Six a year are needed of a contact that touches one end of an AA cell in a robot's battery bays and takes a soldered 0.6 mm wire where a row of cells ends. It sits on a flat plastic seat over a peg, 1.8 mm across as printed, which is later melted to fill a 2 mm hole and form a head of 2.8 mm. From the peg's centre, the end of a nominal 50.3 mm cell, which lies over the peg, is 4.24 mm forward, with its axis 8.75 mm above the seat; cells may be 49.5 to 50.5 mm long. Behind the contact's upright part a wall rises 10 mm, its face 5.7 mm from the peg. Ribs beside it leave 6.6 mm of width. The current reaches 1.2 A, and cells are pushed in from above.

A contact that has to spring back after every change of cells calls for spring steel. I use 301 stainless, rolled full hard, 0.3 mm thick, nickel plated so that it solders and makes good contact. Six pieces are cut by laser and formed by hand tools.

The foot has a 2 mm hole for the peg. From it a finger 6 mm wide bends up by 100 degrees, so that it leans towards the cell, and then flares back at 45 degrees over 4 mm. The flare guides a cell in from above and passes over the wall behind.

The knee between the two touches the cell 8.9 mm up, close to its axis, and stands 0.3 mm into a nominal cell's place. For short cells the finger is bent 4 degrees further than drawn. As a cantilever 9.6 mm long, measured along the strip from the foot's end to the knee, it gives about 3 x 190,000 x 0.0135 / 9.6³ = 8.7 N per mm. The longest cell pushes the knee 0.3 + 0.5 + 0.2 = 1.0 mm back from its free place, with 8.7 N. At a lever of 8.7 mm the bend then sees 8.7 x 8.7 / 0.09 = 840 N/mm². Full-hard 301 yields at about 965 N/mm²; annealed strip yields at under 300 and would stay bent. In a knock the wall catches it.

The model, in CadQuery:

```python
"""Cell terminal."""

import math

import cadquery as cq

STRIP_T, STRIP_R, FINGER_W, FOOT_BACK, FOOT_L = 0.3, 1.2, 6, 2.5, 4
FINGER_LEAN = 100
FINGER_L = 7
FINGER_FLARE = 55
FINGER_TIP = 4
FINGER_BENDS = [(FINGER_LEAN, FINGER_L), (-FINGER_FLARE, FINGER_TIP)]
PEG_HOLE = 2


def beside(station, distance):
    """Point at a distance to the left of a station (y, z, heading) on the strip's centre line."""
    y, z, heading = station
    return (y - distance * math.sin(heading), z + distance * math.cos(heading))


def bent_strip(thick, back, foot, radius, *legs):
    """Section across x of a strip that lies on z = 0 and is bent up at +y; each leg is a bend's angle and the straight after it."""
    half = thick / 2
    tip = (foot, half, 0)
    bends = []
    for angle, length in legs:
        heading = tip[2]
        turn = math.radians(angle)
        r = math.copysign(radius + half, angle)
        cy, cz = beside(tip, r)
        start, mid, end = [
            (cy + r * math.sin(a), cz - r * math.cos(a), a)
            for a in (heading, heading + turn / 2, heading + turn)
        ]
        bends.append((start, mid, end))
        tip = (end[0] + length * math.cos(end[2]), end[1] + length * math.sin(end[2]), end[2])

    section = cq.Workplane("YZ").moveTo(-back, 0)
    for start, mid, end in bends:
        section = section.lineTo(*beside(start, -half)).threePointArc(beside(mid, -half), beside(end, -half))
    section = section.lineTo(*beside(tip, -half)).lineTo(*beside(tip, half))
    for start, mid, end in reversed(bends):
        section = section.lineTo(*beside(end, half)).threePointArc(beside(mid, half), beside(start, half))
    return section.lineTo(-back, thick).close()


peg_hole = cq.Workplane("XY").circle(PEG_HOLE / 2).extrude(STRIP_T)

result = (
    bent_strip(STRIP_T, FOOT_BACK, FOOT_L, STRIP_R, *FINGER_BENDS)
    .extrude(FINGER_W / 2, both=True)
    .cut(peg_hole)
)
```
